Heights are in mm from the drag stator's lower end.

- Pumps nitrogen downward at 2,000 L/s or more, turning at 25,000 rpm, anticlockwise from above.
- Drag stator: grooved bore 214, from 0 to 68.
- Stator rows, put in as halves from the sides: bore 203 at 77.5-84.5, 93.5-100.5 and 109.5-116.5; bore 159 at 127.5-139 and 152-163.5; bore 149 at 179.5-192.5 and 211.5-224.5.
- Rings round the blades: bore 307. Inlet screen at 259.
- Steel shaft: 56 mm end face at 190, with a socket 20 wide and 11 deep and six M6 threads on a 36 circle.
- Bearing column inside: 140 across up to 30, 124 up to 175, 94 up to 182.
- When power fails the shaft drops 0.15 sideways.
- Chlorine and fluorides; up to 100 K of warming.
- 1,500 a year, each balanced.

Speed governs this part. At 304 mm diameter the tips run at 0.152 x 2,618 = 398 m/s, so it needs a light, strong metal: 7075-T6, forged to a cup, turned, bladed on five axes and nickel plated.

It is a bell, because the bearing column stands inside. Eight blade rows fit between the stators with 1.5 mm gaps. The top row has 14 steep blades, 22 mm high, to catch gas. The lowest has 48 flat ones, 6 mm high, to compress it.

The 6 mm skirt sees 2,810 x (0.103 x 2,618)² = 204 MPa. It grows 0.29 mm from speed and 0.24 mm from heat, so its 1 mm gap still leaves about 0.3 mm after a landing. A thicker band at the foot is stock for balancing.

A hub around the steel shaft would loosen when warm. Here a 20.03 mm spigot stands in the shaft and tightens by a further 12e-6 x 100 x 20 = 0.024 mm. Six more M6 threads jack the rotor off.

The model, in CadQuery:

```python
"""Rotor."""

from math import radians, sin, tan
import cadquery as cq

TIP_R = 152
AXIAL_GAP = 1.5
SKIRT_R = 106
Z_SKIRT = 158
Z_BLADES = 228
BLADE_T = 1
ROWS = [  # rotor rows: root radius, height, blades, angle at the root and at the tip, thickness at the root
    (SKIRT_R, 6, 48, 22, 19, 1.2), (SKIRT_R, 6, 48, 25, 22, 1.2), (SKIRT_R, 6, 44, 27, 24, 1.2), (100, 8, 40, 34, 29, 1.4),
    (84, 10, 32, 38, 30, 1.6), (78, 13, 24, 42, 31, 1.8), (76, 16, 20, 44, 30, 2), (55, 22, 14, 48, 30, 2.5)]
STATORS = {"lower": (101.5, 7, 28, 27), "middle": (79.5, 11.5, 20, 34), "upper": (74.5, 13, 10, 35)}  # bore radius, height, blades a half, angle
STAGES = ["lower"] * 3 + ["middle"] * 2 + ["upper"] * 2
Z_ROWS = [Z_BLADES]
for row, kind in zip(ROWS, STAGES):
    Z_ROWS.append(Z_ROWS[-1] + row[1] + AXIAL_GAP + STATORS[kind][1] + AXIAL_GAP)
Z_NOSE = Z_ROWS[-1] + ROWS[-1][1]
SPIGOT_R, SPIGOT_H, HUB_FIT = 10, 8, 0.015  # the rotor's spigot stands in the steel shaft, so that speed and heat tighten it
COLUMN_R = 62
Z_HUB = 348
HUB_T = 24
HUB_SCREWS = (6, 18)
BELL_R, Z_EAVES = COLUMN_R + 3, Z_HUB - 12
hub_side = [(SKIRT_R, Z_SKIRT)]
for k, (row, z) in enumerate(zip(ROWS, Z_ROWS)):
    hub_side += [(max(row[0], hub_side[-1][0]), z), (row[0], z + row[1])]
    if k < len(STAGES):
        neck = STATORS[STAGES[k]][0] - AXIAL_GAP
        hub_side += [(neck, z + row[1]), (neck, Z_ROWS[k + 1])]
ROTOR = [(SKIRT_R - 7, Z_SKIRT), *dict.fromkeys(hub_side), (35, Z_NOSE), (34, Z_NOSE - 1), (34, Z_HUB + HUB_T + 3), (31, Z_HUB + HUB_T),
         (0, Z_HUB + HUB_T), (0, Z_HUB - SPIGOT_H), (SPIGOT_R + HUB_FIT, Z_HUB - SPIGOT_H), (SPIGOT_R + HUB_FIT, Z_HUB), (50, Z_HUB),
         (BELL_R, Z_EAVES), (BELL_R, 268), (88, 240), (88, 230), (SKIRT_R - 6, 212), (SKIRT_R - 6, Z_SKIRT + 9),
         (SKIRT_R - 7, Z_SKIRT + 8)]  # the band in the skirt's foot is stock for balancing


def make_blade(root, tip, height, angles, thickness, reach):
    """One blade along +x, lofted from root to tip and trimmed at radius reach. A positive angle leans its top toward +y."""
    profiles = []
    for angle, t in zip(angles, (thickness, BLADE_T)):
        lean, half = height / 2 / tan(radians(angle)), t / 2 / abs(sin(radians(angle)))
        profiles.append([(-lean - half, 0), (-lean + half, 0), (lean + half, height), (lean - half, height)])
    trim = cq.Workplane("XY").cylinder(3 * height, reach).rotate((0, 0, 0), (0, 0, 1), 180)
    return (
        cq.Workplane("YZ", origin=(root, 0, 0))
        .polyline(profiles[0]).close()
        .workplane(offset=tip - root)
        .polyline(profiles[1]).close()
        .loft(ruled=True)
        .intersect(trim)
    )


rotor = (
    cq.Workplane("XZ")
    .polyline([(r, z - Z_SKIRT) for r, z in ROTOR]).close()
    .revolve(360, (0, 0, 0), (0, 1, 0))
)

hub_face = cq.Workplane("XY", origin=(0, 0, Z_HUB + HUB_T - Z_SKIRT))
rotor = (
    rotor.copyWorkplane(hub_face)
    .polarArray(HUB_SCREWS[1], 0, 360, HUB_SCREWS[0])
    .hole(6.6)
    .copyWorkplane(hub_face)
    .polarArray(24, 30, 360, 6)
    .cboreHole(6, 6.6, HUB_T / 2)  # for jacking and trim screws
)

for (root, height, count, *angles, t), z in zip(ROWS, Z_ROWS):
    blade = make_blade(root - 2, TIP_R + 1, height, angles, t, TIP_R).val()
    ring = (
        cq.Workplane("XY", origin=(0, 0, z - Z_SKIRT))
        .polarArray(0, 0, 360, count)
        .eachpoint(lambda loc: blade.moved(loc), True)
    )
    rotor = rotor.union(ring)

result = rotor
```
